The frame of a two-axis piezo stage also guides its moving centre. Datum: middle of the table plane, z up.

- Let the centre move 25 µm along x and y without turning. Pushed 50 µm, it must press back with 200 N; the drives then add 23 µm.
- Platform: seated on the centre at z 13.8, screws on a 9 mm square, 2.5 mm dowels at x ±5.5.
- Drives: stacks 5 × 5 × 28 mm with pads 7 mm square at both ends, 1.4 thick behind the stack, lying at z 9 toward −x and −y, each with an M6 × 0.5 screw behind it, and a lock nut under a 13 mm plug, 3.3 deep in the side.
- Toward +x and +y: a probe with a 3 mm shank at z 17.5, and three 6.8 mm socket noses at z 8, 15 mm apart. The sockets carry a circuit board inside the frame, and a keeper clamps them from below. An M3 stop screw at z 8 faces the link.
- Table: four M6 bolts, 80 mm square.
- Earth: an M2.5 screw in the +y side, at x 31, z 11.
- Covers above and below.
- 100 N on the platform, any axis.
- Room 120 × 120 × 25 mm; dry laboratory; mass matters.
- 200 a year.

The centre must move without friction and spring back at 200 N/50 µm = 4 N/µm, so frame, links, leaves and core are one piece. Milled 7075-T6 is light and strong enough: with 73 µm of bending and the thrust, the leaves see about 135 MPa.

Twenty-four leaves, 0.8 thick, 12 long and 9.6 high, hold four links and the core; twelve bend for each axis. They are centred on z 9, so that the stacks push at their middle. Openings at least 2.7 wide, with corners of at least 1.3 mm radius, let one small cutter take them all from below in one set-up, since stiffness follows the cube of thickness.

The driven links are forks that reach in between the inner leaves, which makes room for 28 mm stacks in a 100 mm square. The other two are forks as well, to keep the centre from yawing. The stacks' cradles open downward, and their roof ties each link together. Only four corner feet touch the table.

The model, in CadQuery:

```python
"""Body. Frame, links, leaves and core, in one piece."""

import math
import cadquery as cq

SIDE, HEIGHT = 100, 23
HALF = SIDE / 2
RIM = 5                                   # wall under the covers' edges
LAND, LAND_R = 25, 2                      # corner lands and feet: length along an edge, radius
COVER_T = 1.5
DECK = HEIGHT - COVER_T                   # seat of the top cover
RECESS = 2                                # seat of the bottom cover, above the feet
EDGE = 0.2                                # broken edges
LEAD_IN = 0.3                             # chamfer where two pieces are slid together
BOLT_SQUARE, BOLT_D, BOLT_HEAD_D = 80, 6.6, 11     # mates with four ISO 4762 M6
BOLT_HEAD_DEPTH = 7
PLATFORM = 24
AXIS_Z = 9                                # height of both lines of force
PLUG_D = 13
SCREW_LINE, SCREW_OFF = HALF - RIM / 2, 17
REAR_SCREWS_X = (-19, -9)
M2, M2_5, M3, M3_FINE, M6_FINE = (2, 0.4), (2.5, 0.45), (3, 0.5), (3, 0.35), (6, 0.5)
DRILL_POINT = 118
M2_5_CLEAR = 2.9
COVER_TAP, KEEPER_TAP, SADDLE_TAP = (M2, 4.4, 5.6), (M2, 5.2, 6.4), (M2, 4.6, 5.8)
EARTH_TAP = (M2_5, 6.4, 7.6)
LEAF_T, SLOT, ROOT_R = 0.8, 2.7, 1.3
LEAF_L, LEAF_H = 12, 9.6                  # 12 leaves bend for an axis: 4 N/um; 135 MPa at preload and full stroke of both
FLEX_LOW, FLEX_TOP = AXIS_Z - LEAF_H / 2, AXIS_Z + LEAF_H / 2
CORE, CORE_FACE = 9, 8                    # half width of the core over its leaves, and of a link; and between the leaves
LINK_L = 5
LINK_IN = CORE + LEAF_L
LINK_OUT = LINK_IN + LINK_L
FRAME_IN = LINK_OUT + SLOT
BETWEEN_LEAVES = CORE - LEAF_T
FORK, FORK_TIP = BETWEEN_LEAVES - SLOT, CORE_FACE + SLOT   # the idle links are forks like the driven ones, so that the platform doesn't yaw
FORK_WEB = 2
SEAT = FORK_TIP + FORK_WEB
CAVITY, CAVITY_CORNER, CAVITY_R = 30, 23.5, 8
POCKET_R = 2.2
DRIVE_SIDES, SENSOR_SIDES = (180, 270), (0, 90)       # X first, then Y; what lies on a side is given as (outward, along the side)
STACK_L = 28
PAD_SQUARE = 7
PAD_T = 1.4
PLUG_L = 3.3
EJECT_D, EJECT_OFF = 2, 5.4               # two hexagon keys of 1.5 push the plug out squarely through these holes, from beside the stack
STACK_AT = SEAT + PAD_T
STACK_END = STACK_AT + STACK_L
PRELOAD_AT = STACK_END + PAD_T
NUT_AT = HALF - PLUG_L
CRADLE_W, CRADLE_END, CRADLE_R = PAD_SQUARE + 0.1, PRELOAD_AT + 0.3, 1.6
CRADLE_TOP = AXIS_Z + CRADLE_W / 2
STACK_ROOM_W, STACK_ROOM_TOP = 15, AXIS_Z + 1.4       # for a gripper, the leads and the keys
CORE_SQUARE, CORE_HEAD_D, CORE_HEAD_DEPTH = 9, 5, 2.1
DOWEL_D, DOWEL_L, DOWEL_X, DOWEL_DRILL = 2.5, 6, 5.5, 2.3
DOWEL_FREE = DOWEL_D + 0.03
DOWEL_ROOM = DOWEL_L / 2 + 0.5
SENSOR_Z = 17.5
SENSOR_GAP = 0.1
BUSH_FLANGE = 0.5
TARGET_T = 1
GUARD_L = 26
SHANK_D = M3_FINE[0]
SADDLE_W = 6
SADDLE_SCREW = 4
NUT_SLOT_W, NUT_SLOT_L, NUT_SLOT_R, NUT_SLOT_DEPTH = 2.6, 11, 1.25, 3.7
TARGET_AT = PLATFORM / 2 + BUSH_FLANGE
PROBE_AT = TARGET_AT + TARGET_T + SENSOR_GAP
SADDLE_AT = CAVITY + SADDLE_W / 2
GAP_NUT_AT, GROOVE_END = CAVITY + SADDLE_W + 0.2, PROBE_AT + GUARD_L + 1.5
NOSE_D = 6.8
SOCKET_AT, SOCKET_Z, SOCKET_PITCH = 41, 8, 15         # the pitch leaves 8.6 between two plugs' sleeves
SOCKETS = (-SOCKET_PITCH, 0, SOCKET_PITCH)
BAY_FRONT, BAY_REAR, BAY_SLANT, BAY_TOP = 36, HALF - RIM, 23.7, 15
BOARD_END = 28
PROBE_JACK, TARGET_JACK, WELL_D = -21.3, 8.5, BOLT_D
FINGER_FROM, FINGER_TO, FINGER_TOP = 16, 32, 8        # room for fingers round the connector of the stack's leads
TRAY_END = 18                             # the probe and both coaxial plugs stand free in a tray under the top cover
NOTCH_HALF = 24
KEEPER_END_SCREW = 21.5
CHANNEL_W, CHANNEL_AT, CHANNEL_TURN, CHANNEL_R = 4, 34.5, 28, 4   # a ring under the frame, for the stacks' leads
COAX_WAY_AT, COAX_WAY_L, COAX_WAY_Z = 42.6, 12, SENSOR_Z - 0.8
EARTH_X = 31
EARTH_Z = 11


def box(x0, y0, x1, y1, r):
    return [(x0, y0, r), (x1, y0, r), (x1, y1, r), (x0, y1, r)]


def turned(points, angle):
    c, s = round(math.cos(math.radians(angle))), round(math.sin(math.radians(angle)))
    return [(x * c - y * s, x * s + y * c, *rest) for x, y, *rest in points]


def on_sides(points, sides):
    return [p for angle in sides for p in turned(points, angle)]


def fourfold(points):
    return on_sides(points, (0, 90, 180, 270))


def square(side):
    return fourfold([(side / 2, side / 2)])


def ring(off):
    """A lane that lies off the middle of the leads' channel."""
    at, turn = CHANNEL_AT + off, CHANNEL_TURN + off * math.tan(math.radians(22.5))
    return fourfold([(at, turn, CHANNEL_R + off), (turn, at, CHANNEL_R + off)])


def bay_outline(end):
    """The bay's rear wall slants past the corner foot."""
    start, slant = LAND - HALF, BAY_REAR + BAY_SLANT
    return [(x, y, POCKET_R) for x, y in ((BAY_FRONT, start), (BAY_REAR, start), (BAY_REAR, BAY_SLANT), (slant - end, end), (BAY_FRONT, end))]


def land_edge(gap):
    """The way round one corner land, a gap away from it."""
    near, far = HALF - LAND - gap, HALF - RIM - gap * math.tan(math.radians(22.5))
    return [(HALF, near, 0), (far, near, LAND_R + gap), (near, far, LAND_R + gap), (near, HALF, 0)]


LAND_WAY = [(HALF, HALF - LAND + EDGE, 0), (HALF - EDGE, HALF - LAND, 0), *land_edge(0)[1:-1],
            (HALF - LAND, HALF - EDGE, 0), (HALF - LAND + EDGE, HALF, 0)]   # a land's or foot's inner wall, broken where it meets the sides
RECESS_OUTLINE = fourfold(LAND_WAY)
CAVITY_OUTLINE = fourfold([(CAVITY, CAVITY_CORNER, CAVITY_R), (CAVITY_CORNER, CAVITY, CAVITY_R)])
CORNER_WINDOW = box(CORE, CORE, LINK_IN, LINK_IN, ROOT_R)
LEAF_WINDOWS = [box(LINK_IN + LEAF_T, y, LINK_OUT - LEAF_T, y + LEAF_L, ROOT_R) for y in (CORE, -LINK_IN)]
LINK_SLOT = box(LINK_OUT, -LINK_IN, FRAME_IN, LINK_IN, ROOT_R)
FORK_SLOT = [(CORE_FACE, -BETWEEN_LEAVES, ROOT_R + SLOT), (LINK_IN, -BETWEEN_LEAVES, ROOT_R), (LINK_IN, -FORK, ROOT_R), (FORK_TIP, -FORK, ROOT_R),
             (FORK_TIP, FORK, ROOT_R), (LINK_IN, FORK, ROOT_R), (LINK_IN, BETWEEN_LEAVES, ROOT_R), (CORE_FACE, BETWEEN_LEAVES, ROOT_R + SLOT)]
LINK_CRADLE = box(SEAT, -CRADLE_W / 2, FRAME_IN, CRADLE_W / 2, ROOT_R)
FRAME_CRADLE = box(LINK_IN, -CRADLE_W / 2, CRADLE_END, CRADLE_W / 2, CRADLE_R)
STACK_ROOM = box(LINK_OUT, -STACK_ROOM_W / 2, CRADLE_END, STACK_ROOM_W / 2, CRADLE_R)
TRAY = box(LINK_OUT, LAND - HALF, BAY_REAR, TRAY_END, POCKET_R)
NUT_SLOT = box(GAP_NUT_AT, -NUT_SLOT_L / 2, GAP_NUT_AT + NUT_SLOT_W, NUT_SLOT_L / 2, NUT_SLOT_R)
BAY_OUTLINE = bay_outline(BOARD_END + 1)
FINGER_ROOM = [(x, y, POCKET_R) for x, y in ((CHANNEL_AT - CHANNEL_W / 2, FINGER_FROM), (BAY_REAR, FINGER_FROM), (BAY_REAR, BAY_SLANT),
                                             (BAY_REAR + BAY_SLANT - FINGER_TO, FINGER_TO), (CHANNEL_AT - CHANNEL_W / 2, FINGER_TO))]
NOTCH = box(BAY_REAR - RIM / 2, -NOTCH_HALF, HALF + RIM / 2, NOTCH_HALF, 0)
SIDE_SCREWS = [(SCREW_LINE, -SCREW_OFF), (SCREW_LINE, SCREW_OFF)]
TOP_SCREWS = on_sides(SIDE_SCREWS, (0, *DRIVE_SIDES)) + [(x, SCREW_LINE) for x in REAR_SCREWS_X]
UNDER_SCREWS = on_sides(SIDE_SCREWS, DRIVE_SIDES)
KEEPER_HOLES, KEEPER_END_HOLES = [[(0, -y), (0, y)] for y in (SOCKET_PITCH / 2, KEEPER_END_SCREW)]   # the outer two hold the bottom cover too
KEEPER_SCREWS, LONG_SCREWS = [on_sides([(SCREW_LINE, y) for _, y in holes], SENSOR_SIDES) for holes in (KEEPER_HOLES, KEEPER_END_HOLES)]
SADDLE_SCREWS = on_sides([(SADDLE_AT, -SADDLE_SCREW), (SADDLE_AT, SADDLE_SCREW)], SENSOR_SIDES)
WELLS = on_sides([(SOCKET_AT, PROBE_JACK), (SOCKET_AT, TARGET_JACK)], SENSOR_SIDES)
DOWELS = [(-DOWEL_X, 0), (DOWEL_X, 0)]


def point_length(d):
    return d / 2 / math.tan(math.radians(DRILL_POINT / 2))


def face(corners):
    outline = cq.Face.makeFromWires(cq.Wire.makePolygon([cq.Vector(x, y, 0) for x, y, _ in corners], close=True))
    for x, y, r in corners:
        if r:
            corner = min(outline.Vertices(), key=lambda v: (v.Center() - cq.Vector(x, y, 0)).Length)
            outline = outline.fillet2D(r, [corner])
    return outline


def prism(corners, height, z=0):
    return cq.Solid.extrudeLinear(face(corners), cq.Vector(0, 0, height)).moved(cq.Location(cq.Vector(0, 0, z)))


def hole(*steps, mouth=0.0, point=False):
    """A hole from z = 0 downward, in steps (diameter, depth), with a chamfered mouth and a drill's point."""
    points, z = [(0, 0), (steps[0][0] / 2 + mouth, 0)], mouth
    for d, depth in steps:
        points += [(d / 2, -z), (d / 2, -depth)]
        z = depth
    points.append((0, -z - point * point_length(steps[-1][0])))
    return cq.Workplane("XZ").polyline(list(dict.fromkeys(points))).close().revolve(360, (0, 0, 0), (0, 1, 0)).val()


def tapped(thread, depth, drilled):
    return hole((thread[0], depth), (thread[0] - thread[1], drilled), point=True)


def from_above(points, z):
    return [cq.Location(cq.Vector(x, y, z)) for x, y in points]


def from_below(points, z):
    return [cq.Location(cq.Vector(x, y, z), cq.Vector(1, 0, 0), 180) for x, y in points]


def outward(sides, radius, z=AXIS_Z, along=(0,)):
    """Places on the stage's sides, with their own z pointing away from the middle and their own y up."""
    return [cq.Location(cq.Vector(0, 0, 0), cq.Vector(0, 0, 1), angle) * cq.Location(cq.Plane((radius, y, z), (0, 1, 0), (1, 0, 0)))
            for angle in sides for y in along]


def on_rear(x, z):
    return cq.Location(cq.Vector(x, HALF, z), cq.Vector(1, 0, 0), -90)


def copies(shape, places):
    return cq.Compound.makeCompound([shape.moved(place) for place in places])


body = cq.Workplane("XY").box(SIDE, SIDE, HEIGHT, centered=(True, True, False)).edges("|Z").chamfer(EDGE)
# Seats of the covers, between the corner lands and feet
body = body.cut(prism(RECESS_OUTLINE, COVER_T, DECK)).cut(prism(RECESS_OUTLINE, RECESS))
# Feet and lands have their edges broken all round
body = body.edges("<Z or >Z").chamfer(EDGE)
# Room above and below the flexure
body = body.cut(prism(CAVITY_OUTLINE, HEIGHT, FLEX_TOP)).cut(prism(CAVITY_OUTLINE, FLEX_LOW))
# Windows and slots, which leave the leaves standing
for angle in (0, 90, 180, 270):
    for outline in (CORNER_WINDOW, *LEAF_WINDOWS, LINK_SLOT, FORK_SLOT):
        body = body.cut(prism(turned(outline, angle), HEIGHT))
# From below: the cradles, the leads' channel, and the bays with their notches for the keepers
for angle in (0, 90, 180, 270):
    body = body.cut(prism(turned(LINK_CRADLE, angle), CRADLE_TOP))
for angle in DRIVE_SIDES:
    for outline, top in ((FRAME_CRADLE, CRADLE_TOP), (STACK_ROOM, STACK_ROOM_TOP)):
        body = body.cut(prism(turned(outline, angle), top))
channel = cq.Workplane(obj=prism(ring(CHANNEL_W / 2), FLEX_LOW)).cut(prism(ring(-CHANNEL_W / 2), FLEX_LOW))
body = body.cut(channel)
for angle in SENSOR_SIDES:
    for outline, top in ((BAY_OUTLINE, BAY_TOP), (FINGER_ROOM, FINGER_TOP), (NOTCH, SOCKET_Z)):
        body = body.cut(prism(turned(outline, angle), top))
# From above: the trays, with the slot of the gap nut, the way of the coax and the probe's groove
coax_way = (
    cq.Workplane("XY", origin=(0, 0, COAX_WAY_Z))
    .center(COAX_WAY_AT, -COAX_WAY_L / 2)
    .slot2D(COAX_WAY_L + CHANNEL_W, CHANNEL_W, 90)
    .extrude(HEIGHT)
)
for angle in SENSOR_SIDES:
    for outline, floor in ((TRAY, SENSOR_Z), (NUT_SLOT, SENSOR_Z - NUT_SLOT_DEPTH)):
        body = body.cut(prism(turned(outline, angle), HEIGHT, floor))
    body = body.cut(coax_way.rotate((0, 0, 0), (0, 0, 1), angle))
groove_ends = outward(SENSOR_SIDES, GROOVE_END, SENSOR_Z)
body = body.cut(copies(hole((SHANK_D, GROOVE_END - FRAME_IN)), groove_ends))
body = body.cut(copies(cq.Workplane("XY").sphere(SHANK_D / 2).val(), groove_ends))
holes = [
    (outward(SENSOR_SIDES, HALF, SOCKET_Z, SOCKETS), hole((NOSE_D, RIM))),
    (outward(SENSOR_SIDES, BAY_FRONT, SOCKET_Z), hole((M3[0], BAY_FRONT - FRAME_IN))),
    ([on_rear(EARTH_X, EARTH_Z)], tapped(*EARTH_TAP)),
    (outward(DRIVE_SIDES, HALF), hole((PLUG_D, PLUG_L), (M6_FINE[0], HALF - CRADLE_END + 1), mouth=LEAD_IN)),
    (outward(DRIVE_SIDES, NUT_AT, along=(-EJECT_OFF, EJECT_OFF)), hole((EJECT_D, NUT_AT - CRADLE_END + 1))),
    (from_above(square(BOLT_SQUARE), HEIGHT), hole((BOLT_HEAD_D, BOLT_HEAD_DEPTH), (BOLT_D, HEIGHT), mouth=EDGE)),
    (from_above(TOP_SCREWS, DECK), tapped(*COVER_TAP)),
    (from_above(SADDLE_SCREWS, SENSOR_Z), tapped(*SADDLE_TAP)),
    (from_above(WELLS, SENSOR_Z), hole((WELL_D, SENSOR_Z - BAY_TOP))),
    (from_above(DOWELS, FLEX_TOP), hole((DOWEL_FREE, DOWEL_ROOM), (DOWEL_DRILL, DOWEL_ROOM + 1), mouth=LEAD_IN, point=True)),
    (from_below(UNDER_SCREWS, RECESS), tapped(*COVER_TAP)),
    (from_below(KEEPER_SCREWS + LONG_SCREWS, SOCKET_Z), tapped(*KEEPER_TAP)),
    (from_below(square(CORE_SQUARE), FLEX_LOW), hole((CORE_HEAD_D, CORE_HEAD_DEPTH), (M2_5_CLEAR, LEAF_H))),
]
for places, shape in holes:
    body = body.cut(copies(shape, places))

result = body
```
